Twenty-three balls run between two thin races that an oval plug keeps sprung out of round. Something has to keep the balls apart.

- Balls: 3.5 mm, on a mean circle of 31.55 mm. Each moves 0.3 mm in and out as it goes round.
- Races when round: the inner is 28.5 mm outside, the outer 34.6 mm inside. Both spring by 0.3 mm each way.
- The part goes in from behind, after all the balls are loaded.
- Behind it, 3.4 mm from the ball plane, runs a flat steel flange 31.5 mm across that can stop it. In front, 3 mm are free.
- Speed: up to 3,700 r/min, in grease.
- 10,000 a year.

Since the balls are already in place, the cage is a comb: a back ring with fingers that slip between them. I mould it in one piece in PA6, with 0.5 degrees of draft and all pockets open to the front.

The pockets are 3.65 mm wide. Their sides run straight for 0.3 mm each way radially, so a ball can follow the oval without wedging. At the ball circle this leaves fingers about 0.6 mm thick. They reach 1.4 mm past the ball centres.

The ring is 2.1 mm wide radially, which clears both sprung races by about 0.15. The back is 1.1 mm thick, and 1.2 mm fillets on the pocket floors stiffen the finger roots. Nothing snaps over the balls. The flange behind stands 0.5 mm off and stops the cage long before the fingers leave them.

The part in build123d (millimetres):

```python
"""Cage. Its axis is z, and its fingers point to the front and end at z = 0; the ball plane lies at z = -1.4."""

from build123d import *

MODULE = 0.3
STROKE = MODULE  # radial travel of the races and balls, each way
BALLS = 23
OUTER_RACE_BORE = 34.6
INNER_RACE_D = 28.5
BALL_CIRCLE = (OUTER_RACE_BORE + INNER_RACE_D) / 2
CAGE_W = 2.1  # radial
CAGE_H = 4.3
CAGE_BACK = 1.1
POCKET_W = 3.65
POCKET_L = POCKET_W + 2 * STROKE  # the balls ride the oval, and the nylon ring bends after them by about 0.1
POCKET_FLOOR_R = 1.2
DRAFT = 0.5

with BuildPart() as pocket:
    with BuildSketch(Plane.XY.offset(CAGE_BACK - CAGE_H)):
        SlotOverall(POCKET_L, POCKET_W)
    extrude(amount=CAGE_H, taper=-DRAFT)
    fillet(pocket.edges().group_by(Axis.Z)[0], POCKET_FLOOR_R)
with BuildPart() as cage:
    with BuildSketch(Plane.XY.offset(-CAGE_H)):
        Circle((BALL_CIRCLE + CAGE_W) / 2)
        Circle((BALL_CIRCLE - CAGE_W) / 2, mode=Mode.SUBTRACT)
    extrude(amount=CAGE_H, taper=DRAFT)
    with PolarLocations(BALL_CIRCLE / 2, BALLS):
        add(pocket.part, mode=Mode.SUBTRACT)

result = cage.part
```
